- Place: between a cold plate and the heat sink 4 mm below it, in a shaker that cools tubes to about 8 °C and heats them to 100 °C.
- Job: keep damp room air off the plate's underside and stop heat crossing the gap beside the modules.
- Datum: the plate's centre. The plate is 119 × 79; the sink's top is 100 × 77.
- Two thermoelectric modules, 40 × 40 × 4, stand in the gap at x = ±22. They must touch both metals.
- Four 5 mm insulating sleeves cross the gap at (±22, ±27).
- Eight leads run out to the front between the plate and the foam: the modules' four, 1.8 mm thick, at x = ±5 and ±39; a temperature probe's two, 1.1 mm thick, about x = 0; and a thermal cut-out's two, 1.8 mm thick, about x = 48.
- A foam collar 4 mm wide goes round the plate's edge and needs a ledge to stand on.
- Room: 129 × 89 in plan.
- The whole stack shakes at up to 1,800 rpm. 2,000 a year.

Closed-cell foam keeps air and water out and gives way, so the modules and not the gasket set the gap. I take 6 mm sheet: in the 4 mm gap it is squeezed by a third, which holds it against both metals while they shake. Silicone sponge stands the heat.

The outline is 127 × 87 mm with 7 mm corners. That is 4 mm beyond the plate all round, the ledge for the collar, and still inside the room allowed.

Each module gets a window of 40.6 mm square, 0.3 mm clear a side, so no foam creeps onto its faces. The strip left between the two windows is 3.4 mm wide, enough for a steel-rule die to cut cleanly. Holes of 6 mm pass the sleeves, 3.7 mm away from the windows. One stroke cuts everything, and adhesive on the sheet fixes it to the plate.

The gasket has no slots for the eight leads. They sink into the foam, which a 1.8 mm lead presses down to 2.2 mm, and damp air can creep in beside them. So each lead needs a bead of neutral-cure silicone round it on the front ledge, against the plate's edge, before the collar goes on.

CAD program (OpenSCAD, mm):

```openscad
// Foam gasket. With the collar and the silicone round the leads, it keeps the room's air off every cold face inside the housing.

$fn = 96;

eps = 0.01;

function four(x, y, about = [0, 0]) =
    [for (j = [-1, 1], i = [-1, 1]) [about[0] + i * x, about[1] + j * y]];

PELTIER = 40;
PELTIER_X = 22;
FOAM_T = 6;
COLLAR_T = 4;
PLATEN_W = 119;
PLATEN_D = 79;
PLATEN_R = 3;
STACK_HOLES = four(PELTIER_X, 27);

module rounded_rectangle(w, d, r) {
    offset(r = r)
        square([w - 2 * r, d - 2 * r], center = true);
}

module foam_outline() {
    rounded_rectangle(PLATEN_W + 2 * COLLAR_T, PLATEN_D + 2 * COLLAR_T, PLATEN_R + COLLAR_T);
}

module gasket() {
    difference() {
        linear_extrude(height = FOAM_T)
            foam_outline();

        translate([0, 0, -eps])
            linear_extrude(height = FOAM_T + 2 * eps) {
                for (x = [-PELTIER_X, PELTIER_X])
                    translate([x, 0])
                        rounded_rectangle(PELTIER + 0.6, PELTIER + 0.6, 1);
                for (p = STACK_HOLES)
                    translate(p)
                        circle(r = 3);
            }
    }
}

gasket();
```
